The thumb drives a pair of grooming scissors through this handle. Take the pivot as origin, x running back, y toward the thumb and z = 0 where the blades meet. The handle joins its hardened blade, 3.2 mm thick, along the line from (14.5, 7.5) to (20.2, 1.7); the other blade's heel sweeps below z = 0 out to 22 mm from the pivot. An oval rubber insert is centred at (55.1, 19), its long axis turned 32 degrees from x. Its outer groove measures 22.3 × 19.4 mm at the waist and is 3.6 mm high. A rubber bumper with a 4.2 mm shoulder and a stem 1.9 mm across and 4.5 mm long sits at (62.2, 3.8) and points toward −y. The thumb presses with 30 N, of which the bumper may take 28 N at the end of a stroke. The shank must bend when the blade tips are set. Yearly need is 5,000, for wet, oily use.

An oval ring, a horn for the bumper and a slim shank are cheapest as one investment casting. It is 304, because the shank must stay soft enough to bend after the blade is hardened; a butt weld joins the two.

Near x = 31 the shank is 4 mm high and about 3.2 mm wide, and 30 × 24 / 5.1 gives about 140 MPa, under the roughly 205 MPa where soft 304 yields. The ring is 4 mm high. Its waisted bore, 21.8 × 19 mm, squeezes the insert by 2 %, and the wall around it is about 1.6 mm thick at its thinnest.

The horn ends in a flat face at y = 3.8. A 2 mm hole, drilled 5.5 mm deep after casting, leaves 0.05 mm around the bumper's stem for glue and 1 mm beyond its end. Nearly 2 mm of metal remains between the hole and the ring's bore. A small countersink clears the rim of the hole.

The model, in FreeCAD:

```python
"""Thumb handle."""

import math

import FreeCAD as App
import Part
from FreeCAD import Vector

HALF_WIDTH, BLADE_T = 7.5, 3.2
DRAFT, BLADE_FILLET = 5, 1
RIDE_RELIEF = 0.1  # behind the ride the inner face stands back, so that weld and soft handle never rub
SEAM_START = (14.5, HALF_WIDTH)
THUMB_HEEL = ((12, -HALF_WIDTH), (20.2, 1.7))  # the heel of the blade that this handle is welded to
HANDLE_FILLET, STEP_ANGLE, NECK_SLOPE = 1.4, 25, -0.07
THUMB_RING, THUMB_BORE, THUMB_RING_H, THUMB_INSERT_H, THUMB_SLANT = (55.1, 19), (21.8, 19), 4, 3.6, 32
BUMPER_AT = (62.2, 3.8)
THUMB_OUTER = [(22.7, 9.1), (30, 11), (36, 13.3), (39.8, 16.8), (42.7, 23), (47.6, 28.3), (55, 30.7), (62.3, 28.9), (67.2, 23), (67.8, 15.5), (65, BUMPER_AT[1])]
THUMB_INNER = [(24.9, 5.6), (32, 8.2), (40, 10), (47, 8.8), (53, 7.4), (57.5, 7.2), (59.4, 5.9), (59.8, BUMPER_AT[1])]
THUMB_ROWS = [(20, -1.7, 2.8), (31, -1.7, 2.3), (46, -THUMB_RING_H / 2, THUMB_RING_H / 2)]
BORE_FLARE = 0.7
STEM_HOLE_D = 2
STEM_HOLE_L = 5.5
STEM_SINK_D = 2.4
FAR = 100  # where a trimming sketch ends, clear of the piece


def spline(points, **tangents):
    curve = Part.BSplineCurve()
    curve.interpolate(Points=points, **tangents)
    return curve.toShape()


def seam_face(heel):
    """The drafted face of the blade's root where the handle is welded on, its upper corners rounded."""
    outline = [(0, -HALF_WIDTH), *heel, SEAM_START, (0, HALF_WIDTH)]
    lower = [Vector(x, y, 0) for x, y in outline]
    inset = BLADE_T * math.tan(math.radians(DRAFT))
    count = len(lower)
    upper = []
    for i, corner in enumerate(lower):
        arriving = (corner - lower[i - 1]).normalize()
        leaving = (lower[(i + 1) % count] - corner).normalize()
        mitre = (leaving - arriving) * (inset / arriving.cross(leaving).Length)
        upper.append(corner + mitre + Vector(0, 0, BLADE_T))

    loops = [lower[::-1], upper]
    for i in range(count):
        j = (i + 1) % count
        loops.append([lower[i], lower[j], upper[j], upper[i]])
    faces = [Part.Face(Part.makePolygon(loop + loop[:1])) for loop in loops]
    root = Part.Solid(Part.Shell(faces))

    top_edges = [e for e in root.Edges if e.BoundBox.ZMin > BLADE_T / 2]
    rounded = [
        max(top_edges, key=lambda e: e.CenterOfMass.y),
        max(top_edges, key=lambda e: e.CenterOfMass.x - e.CenterOfMass.y),
    ]
    root = root.makeFillet(BLADE_FILLET, rounded)
    root = root.cut(Part.makeBox(FAR, FAR, RIDE_RELIEF, Vector(-FAR / 2, -FAR / 2, 0)))
    middle = Vector((SEAM_START[0] + heel[1][0]) / 2, (SEAM_START[1] + heel[1][1]) / 2, BLADE_T / 2)
    return min(root.Faces, key=lambda f: (f.CenterOfMass - middle).Length)


def ring_bore(bore, height):
    """The waisted bore of a ring."""
    r, h = bore[1] / 2, height / 2
    rim = r + BORE_FLARE
    waist = Part.Arc(Vector(rim, 0, -h), Vector(r, 0, 0), Vector(rim, 0, h)).toShape()
    rest = Part.makePolygon([
        Vector(rim, 0, h),
        Vector(rim + 1, 0, h + 1),
        Vector(0, 0, h + 1),
        Vector(0, 0, -h - 1),
        Vector(rim + 1, 0, -h - 1),
        Vector(rim, 0, -h),
    ])
    profile = Part.Face(Part.Wire([waist, *rest.Edges]))
    ring = profile.revolve(Vector(0, 0, 0), Vector(0, 0, 1), 360)
    stretch = App.Matrix()
    stretch.A11 = bore[0] / bore[1]
    return ring.transformGeometry(stretch)


def handle(outer, inner, rows, heel):
    """Shank and ring with rounded rims, and the neck that blends them into the blade."""
    under = [Vector(x, 0, low) for x, low, _ in rows]
    over = [Vector(x, 0, high) for x, _, high in rows]
    far_end = Part.makePolygon([
        under[-1],
        Vector(FAR, 0, under[-1].z),
        Vector(FAR, 0, over[-1].z),
        over[-1],
    ])
    side_view = Part.Wire([
        spline(under, InitialTangent=Vector(1, 0, 0), FinalTangent=Vector(1, 0, 0)),
        *far_end.Edges,
        spline(over[::-1], InitialTangent=Vector(-1, 0, 0), FinalTangent=Vector(-1, 0, -NECK_SLOPE)),
        Part.makeLine(over[0], under[0]),
    ])
    side_view = Part.Face(side_view).extrude(Vector(0, FAR, 0))

    outer_points = [Vector(x, y, -BLADE_T) for x, y in outer]
    inner_points = [Vector(x, y, -BLADE_T) for x, y in inner]
    top_view = Part.Wire([
        spline(outer_points),
        Part.makeLine(outer_points[-1], inner_points[-1]),
        spline(inner_points[::-1]),
        Part.makeLine(inner_points[0], outer_points[0]),
    ])
    body = Part.Face(top_view).extrude(Vector(0, 0, 2 * BLADE_T)).common(side_view)

    # the long curved rims, not the short edges at the neck
    rims = [
        e for e in body.Edges
        if not isinstance(e.Curve, (Part.Line, Part.LineSegment)) and e.CenterOfMass.x > inner[0][0]
    ]
    body = body.makeFillet(HANDLE_FILLET, rims)

    up = Vector(0, 0, 1)
    across = Vector(*outer[0], 0) - Vector(*inner[0], 0)
    turn = App.Rotation(across, up, across.cross(up), "ZXY")
    tilt = App.Rotation(Vector(1, 0, 0), -STEP_ANGLE)
    step = Part.makeBox(FAR, FAR, FAR, Vector(-FAR / 2, -FAR / 2, -FAR))
    step.Placement = App.Placement(Vector(*inner[0], RIDE_RELIEF), turn.multiply(tilt))
    body = body.cut(step)

    end = min(body.Faces, key=lambda f: f.CenterOfMass.x)
    neck = Part.makeLoft([seam_face(heel).OuterWire, end.OuterWire], True)
    return body.fuse(neck)


def thumb_casting():
    bore = (
        ring_bore(THUMB_BORE, THUMB_INSERT_H)
        .rotated(Vector(0, 0, 0), Vector(0, 0, 1), THUMB_SLANT)
        .translated(Vector(*THUMB_RING, 0))
    )
    return handle(THUMB_OUTER, THUMB_INNER, THUMB_ROWS, THUMB_HEEL).cut(bore)


stem_at, inward = Vector(*BUMPER_AT, 0), Vector(0, 1, 0)
stem_hole = Part.makeCylinder(STEM_HOLE_D / 2, STEM_HOLE_L, stem_at, inward)
stem_sink = Part.makeCone(STEM_SINK_D / 2, 0, STEM_SINK_D / 2, stem_at, inward)

result = thumb_casting().cut(stem_hole).cut(stem_sink)
Part.show(result)
```
